Close the inboard side of a mower's wheel hub and carry the hub on its main bearing. Measured inboard from the rim of the turning hub cup, which has a 124 mm bore, a 143 mm outside diameter and six 2.9 mm screws on a 136 mm circle, the 40 × 52 × 7 mm bearing lies from 18 to 25 mm and a 52 mm lip seal from 28 to 33 mm; a fixed plate of 112 mm diameter fills the inside down to 16 mm, and the axle's face stands at 36 mm. The gears start 4 mm outboard of the rim. The ring gear in the cup must run true to the bearing, the wheel's load of up to 170 N acts 26 mm outboard of the rim at 45 rpm, the joint must keep out water to IP66, and 40,000 are needed a year.

This cap decides whether the gears run true, so its size must stay put when wet. PBT-GF30 takes up much less water than nylon. It is injection moulded, and the bearing seat is bored afterwards.

A tapered pilot, 3 mm high, centres the cup and so its ring gear. Next to it a groove 1.5 mm deep takes a 2 mm O-ring and squeezes it by a quarter. The flange is 4 mm thick over the six screws.

From there a wall of about 3 mm runs inboard around the fixed plate, with 1.8 mm of radial room, and then in a shallow cone to the hub. The cone is stiffer than a flat disc against the tilting load of the wheel.

The bearing is pressed in from the gear side, with 0.1 mm of interference, against a lip 3 mm thick. The seal sits on the lip's other side, so one bore size serves both.

CAD program (CadQuery, mm):

```python
"""Hub cap. Its tapered pilot centres the cup, and with it the ring gear, on the main bearing.
z runs outboard along the axle, and the cup's rim lies at z = -26."""

from math import cos, radians, sin
import cadquery as cq

WALL = 3
GROOVE_R = 0.4
PLASTIC_GRIP = 0.1
CLEAR = {2.9: 3.2, 3: 3.4, 3.5: 3.9, 4: 4.5, 4.2: 4.6, 4.8: 5.3, 5: 5.5}


def polar(r, angle):
    return r * cos(radians(angle)), r * sin(radians(angle))


def ring_of(r, count, start=0):
    return [polar(r, start + k * 360 / count) for k in range(count)]


MAIN_BEARING, MAIN_BEARING_Z, HUB_SEAL_Z = (40, 52, 7), -51, -59
CUP_RIM_Z = -26
CUP_R = 71.5
CAP_SCREWS = ring_of(68, 6, 30)
CUP_MOUTH_R, CAP_PILOT_H = 62, 3


def rounded(corners):
    """A sketch from corner points; a third number is that corner's radius."""
    points = [c[:2] for c in corners]
    sketch = cq.Sketch().polygon([*points, points[0]])
    for x, y, r in (c for c in corners if len(c) == 3):
        sketch = sketch.reset().vertices(cq.selectors.NearestToPointSelector((x, y, 0))).fillet(r)
    return sketch.reset()


def spun(profile):
    """A profile of radius and height, revolved about z; a third number rounds that corner."""
    return cq.Workplane("XZ").placeSketch(rounded(profile)).revolve(360, (0, 0, 0), (0, 1, 0))


CAP_FLANGE_Z = CUP_RIM_Z - 4

seat, inner, pilot, r = (MAIN_BEARING[1] - PLASTIC_GRIP) / 2, MAIN_BEARING_Z + MAIN_BEARING[2], CUP_RIM_Z + CAP_PILOT_H, WALL / 2
cap = spun([(seat + 0.5, HUB_SEAL_Z - 0.5), (29.2, HUB_SEAL_Z - 0.5), (29.5, -52, r), (56, -48, r + WALL), (60.7, -44, r + WALL), (61, CAP_FLANGE_Z, r), (CUP_R - 0.1, CAP_FLANGE_Z), (CUP_R, CUP_RIM_Z),
            (64.8, CUP_RIM_Z), (64.7, CUP_RIM_Z - 1.5, GROOVE_R), (CUP_MOUTH_R, CUP_RIM_Z - 1.5, GROOVE_R), (CUP_MOUTH_R - 0.1, pilot - 0.5), (CUP_MOUTH_R - 0.6, pilot), (59.5, pilot), (58.2, CUP_RIM_Z),
            (57.8, -42.6, r), (54.8, -45.1, r), (29.5, -49, r), (29.3, inner), (seat + 0.5, inner), (seat, inner - 0.5), (seat, MAIN_BEARING_Z), (seat - 1.5, MAIN_BEARING_Z), (seat - 1.5, HUB_SEAL_Z + 5), (seat, HUB_SEAL_Z + 5), (seat, HUB_SEAL_Z)])
screw_holes = (
    cq.Workplane("XY", origin=(0, 0, CAP_FLANGE_Z))
    .pushPoints(CAP_SCREWS)
    .circle(CLEAR[2.9] / 2)
    .extrude(CUP_RIM_Z - CAP_FLANGE_Z)
)

result = cap.cut(screw_holes)
```
